Datum for this one: the main brush's axis at the case's inner face; x up, y forward, z outward, mm. The case carries the drive of a robot vacuum's main brush.

- At the datum a pulley of pitch radius 8.9 runs in a ball bearing, 8 x 16 x 5. The brush's hexagonal peg, 5 across flats, enters the pulley from inboard.
- A countershaft pin, 3 across, stands at (29.2, -14.8) with a spur wheel of tip radius 14.8.
- The motor is at (39.5, 0), inboard of the case: can 27.7, boss 10, two M2.5 threads 16 apart, at any angle.
- Gears and belt run from z 2.7 to 14.4. A separate cover closes the case at z 12.5. A wheel housing stands at z 18.
- Two chassis bosses end at x 0, at y -37.5 and 21.5, z 8.5, each with a spigot 4.6 across and 1 high.
- The chassis floor lies between x -8.5 and -11. Under the drive it is open from y -10.5 to 10.5, and the case may dip through.
- Inboard, the brush chamber, 24 in radius about the datum's axis, ends at z -0.2. The dust bin's well stands behind y -33.5, out to z 2.5.

Peak brush torque is 0.17 N m. Dust surrounds it, and the gears are greased. Make 50,000 a year.

The belt pulls with 0.17 / 0.0089 = 19 N between pulley and countershaft, and the gears need their distance kept. One moulding of PA6-GF30 therefore holds the bearing, the pin and the motor.

It is a tray with a 2.2 mm face and 2 mm sides, wrapped closely round the three shafts. The bearing sits in a 16.2 bore that leaves room for adhesive, against a 1 mm shoulder. The countershaft pin is pressed into 4.4 mm of plastic, so its boss stands out behind the face as well.

The motor's screws lie square to the line between motor and countershaft. Their heads then clear the spur wheel by about 2.4 mm; in line, one of them would lie under it.

Two feet at x 0 sit on the chassis bosses, with seats for the spigots, and a thin gusset stiffens the longer rear one. A tongue round the rim enters the cover and keeps grease in. Three lugs take the cover's screws.

CAD program (build123d, mm):

```python
"""Brush gear case."""

import math
from build123d import *

DRAFT = 0.6
THIN = 2
GRIP = 0.99
CLEAR = 3.2
SMALL_PILOT = 1.75
SPIGOT_D = 4.6
SPIGOT_H = 1
MODULE = 0.6
PINION_TEETH = 12
GEAR_Z = 2.7
CASE_R = 14.3
MOTOR_385 = (27.7, 37.8, 10, 2.3, 10.5, 2.5, 16)


def gear_axes(stages):
    """Distance of each shaft of a straight train from the motor."""
    return [sum(MODULE * (a + b) / 2 for a, b in stages[:k]) for k in range(len(stages) + 1)]


def polar(r, angle, centre=(0, 0)):
    return centre[0] + r * math.cos(math.radians(angle)), centre[1] + r * math.sin(math.radians(angle))


DRIVE_SPLIT = 12.5
DRIVE_RISE = 39.5
DRIVE_FEET = (-37.5, 21.5)
BRUSH_STAGE = (PINION_TEETH, 48)
PULLEYS = (16, 28)
BELT_PITCH = 2
BELT_TEETH = 55
PULLEY_R = [n * BELT_PITCH / (2 * math.pi) for n in PULLEYS]
BELT_RUN = BELT_PITCH * (BELT_TEETH - sum(PULLEYS) / 2) / 4
BELT_C = BELT_RUN + math.sqrt(BELT_RUN**2 - (PULLEY_R[1] - PULLEY_R[0]) ** 2 / 2)
COUNTER_ANGLE = -math.degrees(math.acos((BELT_C**2 + DRIVE_RISE**2 - gear_axes([BRUSH_STAGE])[1] ** 2) / (2 * BELT_C * DRIVE_RISE)))
COUNTER, COUNTER_PIN, COUNTER_PIN_Z = polar(BELT_C, COUNTER_ANGLE), 3, -1.8
MOTOR_TURN = math.degrees(math.atan2(-COUNTER[1], DRIVE_RISE - COUNTER[0]))  # keeps its screws clear of the spur wheel
DRIVE_CIRCLES = [((0, 0), 12.5), (COUNTER, 17.6), ((DRIVE_RISE, 0), CASE_R)]
DRIVE_LUGS = [polar(r + 2.4, angle, centre) for (centre, r), angle in zip(DRIVE_CIRCLES, (110, 234, 60))]
FOOT_T, FOOT_W = 2.4, 8


def box(x0, x1, y0, y1, r=0):
    with BuildSketch(mode=Mode.PRIVATE) as sketch:
        with Locations(((x0 + x1) / 2, (y0 + y1) / 2)):
            RectangleRounded(abs(x1 - x0), abs(y1 - y0), r) if r else Rectangle(abs(x1 - x0), abs(y1 - y0))
    return sketch.face()


def disc(d, at=(0, 0)):
    with BuildSketch(mode=Mode.PRIVATE) as sketch:
        with Locations(at):
            Circle(d / 2)
    return sketch.face()


def figure(*corners):
    face = Face(Wire.make_polygon(corners))
    return face if face.normal_at().Z > 0 else -face


def hull(circles, inset=0):
    """The outline that wraps circles, given anticlockwise as (centre, radius)."""
    pairs = list(zip(circles, circles[1:] + circles[:1]))
    normals = [math.degrees(math.atan2(b[1] - a[1], b[0] - a[0]) - math.acos((ra - rb) / math.dist(a, b))) for (a, ra), (b, rb) in pairs]
    with BuildLine(mode=Mode.PRIVATE) as line:
        for k, ((a, ra), (b, rb)) in enumerate(pairs):
            start, sweep = normals[k - 1], (normals[k] - normals[k - 1]) % 360
            ThreePointArc(*[polar(ra - inset, start + f * sweep, a) for f in (0, 0.5, 1)])
            Line(polar(ra - inset, normals[k], a), polar(rb - inset, normals[k], b))
    return Face(line.wire())


def prism(outline, z0, z1, draft=DRAFT):
    """An outline extruded from z0 to z1, narrowing by the draft on its way."""
    face = outline.faces()[0]
    face = face if face.normal_at().Z > 0 else -face
    solid = Solid.extrude(face, (0, 0, abs(z1 - z0)))
    if draft:
        solid = solid.draft(solid.faces().sort_by(Axis.Z)[1:-1], Plane.XY, draft)
    return (solid if z1 > z0 else solid.mirror(Plane.XY)).moved(Pos(0, 0, z0))


def pad(outline, z0, z1, draft=DRAFT):
    add(prism(outline, z0, z1, draft))


def pocket(outline, z0, z1, draft=DRAFT):
    add(prism(outline, z0, z1, draft), mode=Mode.SUBTRACT)


def hole(d, z0, z1):
    pocket(disc(d), z0, z1, 0)


def spigot_seat(z):
    pocket(disc(SPIGOT_D + 0.15), z, z + SPIGOT_H + 0.1, 10)


def across_x(x=0):
    """Sketches in y and z, extruded along +x."""
    return Location(Plane((x, 0, 0), x_dir=(0, 1, 0), z_dir=(1, 0, 0)))


def motor_holes(motor, z0, z1):
    hole(motor[2] + 0.1, z0, z1)
    with GridLocations(0, motor[6], 1, 2):
        hole(motor[5] + 0.2, z0, z1)


wall = 2.2
with BuildPart() as case:
    pad(hull(DRIVE_CIRCLES), DRIVE_SPLIT, 0)
    with Locations(*DRIVE_LUGS):
        pad(disc(5.8), DRIVE_SPLIT, DRIVE_SPLIT - 7)
        pocket(disc(SMALL_PILOT), DRIVE_SPLIT, DRIVE_SPLIT - 5.5)
    pad(box(0, FOOT_T, DRIVE_FEET[0] - 3.6, DRIVE_FEET[1] + 3.6), DRIVE_SPLIT, DRIVE_SPLIT - FOOT_W)
    pad(figure((1, -10), (1, DRIVE_FEET[0] + 4.5), (16, -29), (16, -20)), DRIVE_SPLIT, DRIVE_SPLIT - 1.8)
    pad(hull(DRIVE_CIRCLES, 1.1), DRIVE_SPLIT, DRIVE_SPLIT + 1.1)
    pocket(hull(DRIVE_CIRCLES, THIN), DRIVE_SPLIT + 1.1, wall)
    pad(disc(19.4), wall, 6)  # seat of the 688 bearing, with room for its adhesive
    pocket(disc(16.2), 6, 1)
    hole(13, 0, 1)
    with Locations(COUNTER):
        pad(disc(6), wall, GEAR_Z - 0.1)
        pad(disc(6.4), 0, COUNTER_PIN_Z - 1)
        hole(COUNTER_PIN * GRIP, COUNTER_PIN_Z, GEAR_Z)
    with Locations(Location((DRIVE_RISE, 0), MOTOR_TURN)):
        motor_holes(MOTOR_385, 0, wall)
    with Locations(*[across_x() * Pos(y, DRIVE_SPLIT - FOOT_W / 2) for y in DRIVE_FEET]):
        hole(CLEAR, -1, FOOT_T + 1)
        spigot_seat(0)

result = case.part
```
